- Top of a robot's left shin: holds the knee drive's housing and hangs the lower leg from it.
- Datum: centre of the knee axis; x right, y forward, z up.
- Knee drive: 90 mm drum along x. Housing face on x = -26.5, looking left; 67 mm pilot boss, twelve M4 on 77 mm. The drum runs right to x = 34.5, and its output turns at x = -34.5.
- Ankle yaw drive, below: output face on z = -56, looking up, centred at x = 0, y = 25; 12 mm pilot, eight M4 on 29 mm. Its screws go in from above.
- The thigh's crossbeam passes 52.5 mm from the knee axis, from 10 degrees forward of upright to 155 degrees back.
- Loads: 281 N m about x, 44 N m about z, 640 N.
- Indoors; 50 a year.

Top and back must stay round for the thigh's crossbeam, so everything else goes to the lower front. I mill the part from 7075 in three set-ups.

A 7 mm plate seats the knee drive. A ring of 48.5 mm radius runs 45.5 mm along the drum from it, with a 3.2 mm wall, and clears the crossbeam by 4 mm.

The ring's outline runs on tangents into a flat foot at z = -56, centred 25 mm forward, where the ankle drive's output seats. The foot's floor is 6 mm thick. Above it a pocket opens into the ring, so the eight M4 heads can be reached with an angled driver while the ring is still empty. The knee drive goes in afterwards. The pocket thins the front wall to 1.4 mm near z = -17.

The pocket stops at x = -17.5. Solid metal from there to the seat plate, 9 mm of it, joins floor and plate, and carries the knee's 281 N m down. With the pocket's end at x = -17 the two M4 heads next to it would have only 0.1 mm of room, and a knurled head, which may be 7.22 mm wide, would touch it. At x = -17.5 even a knurled head has 0.5 mm.

The part in FreeCAD (millimetres):

```python
"""Knee ring left."""

import math

import FreeCAD as App
import Part
from FreeCAD import Vector

LEAD_IN = 0.4  # chamfer of bores, pilots and shaft ends
CLEARANCE = 4.5  # M4
COUNTERBORE = 7.6
X, Z = Vector(1, 0, 0), Vector(0, 0, 1)

# knee drive
OUTSIDE = 90
BOSS = 67
PLATE = 7
FACE = PLATE + 1  # the output's face
BACK = -61
MOUNT_COUNT, MOUNT_GRIP, MOUNT_CIRCLE = 12, 3, 77
KNEE_SEAT = -(FACE + BACK) / 2

# ankle yaw drive's output
PILOT = 12
OUTPUT_COUNT, OUTPUT_CIRCLE = 8, 29
FLANGE_GRIP = 6

SHIN_TOP = Vector(0, 25, -56)  # ankle yaw, from the knee


def belt(x, *wheels):
    """A face across X that runs anticlockwise round circles (y, z, radius)."""
    tangents = []
    for (u0, v0, r0), (u1, v1, r1) in zip(wheels, wheels[1:] + wheels[:1]):
        tangents.append(math.atan2(v1 - v0, u1 - u0) - math.asin((r1 - r0) / math.hypot(u1 - u0, v1 - v0)))
    runs = []
    for k, (u, v, r) in enumerate(wheels):
        a, b = tangents[k - 1], tangents[k]
        turn = (b - a) % math.tau
        runs.append([Vector(x, u + r * math.sin(t), v - r * math.cos(t)) for t in (a, a + turn / 2, b)])
    edges = []
    for run, following in zip(runs, runs[1:] + runs[:1]):
        edges.append(Part.Arc(*run).toShape())
        edges.append(Part.LineSegment(run[-1], following[0]).toShape())
    return Part.Face(Part.Wire(edges))


def bolt_circle(diameter, count):
    angles = [math.radians((k + 0.5) * 360 / count) for k in range(count)]
    return [(diameter / 2 * math.cos(a), diameter / 2 * math.sin(a)) for a in angles]


def make_knee_ring_right():
    """The ring round the knee drive, with the flange for the ankle yaw drive's output under it."""
    skirt, front = -19, (FACE - BACK) / 2 - 1
    y, low, radius = SHIN_TOP.y, SHIN_TOP.z, OUTSIDE / 2 + 3.5

    knee = belt(skirt, (0, 0, radius), (y - 20.5, low + 6, 6), (y + 20.5, low + 6, 6)).extrude(X * (front - skirt))
    knee = knee.cut(Part.makeCylinder((OUTSIDE + 0.6) / 2, KNEE_SEAT - skirt, Vector(skirt, 0, 0), X))

    # for the screws' heads, knurled ones too; an angled driver turns them in the empty ring
    floor = low + FLANGE_GRIP
    room = Part.makeBox(17.5 - skirt, 46.4, -12 - floor, Vector(skirt, y - 23.2, floor))
    room = room.makeFillet(5.2, [e for e in room.Edges if e.BoundBox.XLength > 1])
    knee = knee.cut(room)

    # pilot bore and screw holes of the plate that the knee drive's housing seats on
    knee = knee.cut(Part.makeCylinder(BOSS / 2, PLATE, Vector(KNEE_SEAT, 0, 0), X))
    knee = knee.cut(Part.makeCone(BOSS / 2 + LEAD_IN, BOSS / 2, LEAD_IN, Vector(KNEE_SEAT, 0, 0), X))
    for u, v in bolt_circle(MOUNT_CIRCLE, MOUNT_COUNT):
        hole = Part.makeCylinder(CLEARANCE / 2, PLATE, Vector(KNEE_SEAT, u, v), X)
        head = Part.makeCylinder(COUNTERBORE / 2, PLATE - MOUNT_GRIP, Vector(KNEE_SEAT + MOUNT_GRIP, u, v), X)
        knee = knee.cut(hole).cut(head)

    # pilot bore and screw holes of the flange that the ankle yaw drive's output turns
    knee = knee.cut(Part.makeCylinder(PILOT / 2, FLANGE_GRIP, SHIN_TOP, Z))
    knee = knee.cut(Part.makeCone(PILOT / 2 + LEAD_IN, PILOT / 2, LEAD_IN, SHIN_TOP, Z))
    for u, v in bolt_circle(OUTPUT_CIRCLE, OUTPUT_COUNT):
        knee = knee.cut(Part.makeCylinder(CLEARANCE / 2, FLANGE_GRIP, SHIN_TOP + Vector(u, v, 0), Z))
    return knee.removeSplitter()


def make_knee_ring_left():
    return make_knee_ring_right().mirror(Vector(0, 0, 0), X)


result = make_knee_ring_left()
Part.show(result)
```
